- Sits between the inner rings of two taper roller bearings in a robot's pivot and sets their preload when the shaft's nut is tightened.
- Bearings: 40 × 68 × 19, mounted back to back.
- Distance between the inner rings at the right preload: 38.0 to 38.7 mm, gauged for each boss and its pair.
- Shaft: 39.97 mm, with a 1 mm chamfer on its end. It is pushed through last, when the spacer can no longer be reached.
- Boss bore round the spacer: 60 mm.
- Greased and sealed; it turns with the inner rings.
- Two pivots in each robot, so 300 a year.

The length differs from pivot to pivot by up to 0.7 mm, far more than a preload allows. So the spacer is turned over-long from C45 tube, at 38.8 mm, and both ends are ground to the gauged length; the shortest is 38.0. The nut's force then goes through the spacer, and the rollers get only their preload.

The shaft arrives last, and a plain sleeve would drop out of line. A collar of 59 mm in the 60 mm boss lets it sag by only 0.5 mm, and the shaft's chamfer lifts it from there.

The ends are reduced to 46 mm over 4 mm, so that they press on the inner rings and stay clear of cages and rollers. Bearing catalogues allow 46 mm at most against the small end of this inner ring (32008), and beyond it the cage can rub on the spacer; ends of 48 mm would be 2 mm too large. At 46 mm there is still a wall of 2.75 mm. The bore is 40.5 mm, since the bearings, not the spacer, locate the shaft.

CAD program (CadQuery, mm):

```python
"""Cone spacer."""

import cadquery as cq

SHAFT_D = 40
HUB_BORE = 60
CONE_Z = 19  # a cone's inner end, from the middle
CONE_STOCK = 0.4  # on each end of the cones' spacer, which is ground to suit its pair of bearings
SPACER_END_D = 46  # the most that clears the cage at the small end of a 32008's cone

LENGTH = 2 * CONE_Z
BORE_D = SHAFT_D + 0.5
END_CHAMFER = (SPACER_END_D - BORE_D) / 8 - CONE_STOCK  # what is left once the stock is ground off

# its collar keeps it on the axis until the shaft comes
collar = (
    cq.Workplane("XY", origin=(0, 0, 4))
    .circle((HUB_BORE - 1) / 2)
    .extrude(LENGTH - 8)
    .edges("%CIRCLE")
    .chamfer(1)
)

spacer = (
    cq.Workplane("XY")
    .circle(SPACER_END_D / 2)
    .extrude(LENGTH)
    .union(collar)
    .cut(cq.Workplane("XY").circle(BORE_D / 2).extrude(LENGTH))
    .faces("<Z or >Z")
    .edges()
    .chamfer(END_CHAMFER)
)

result = spacer
```
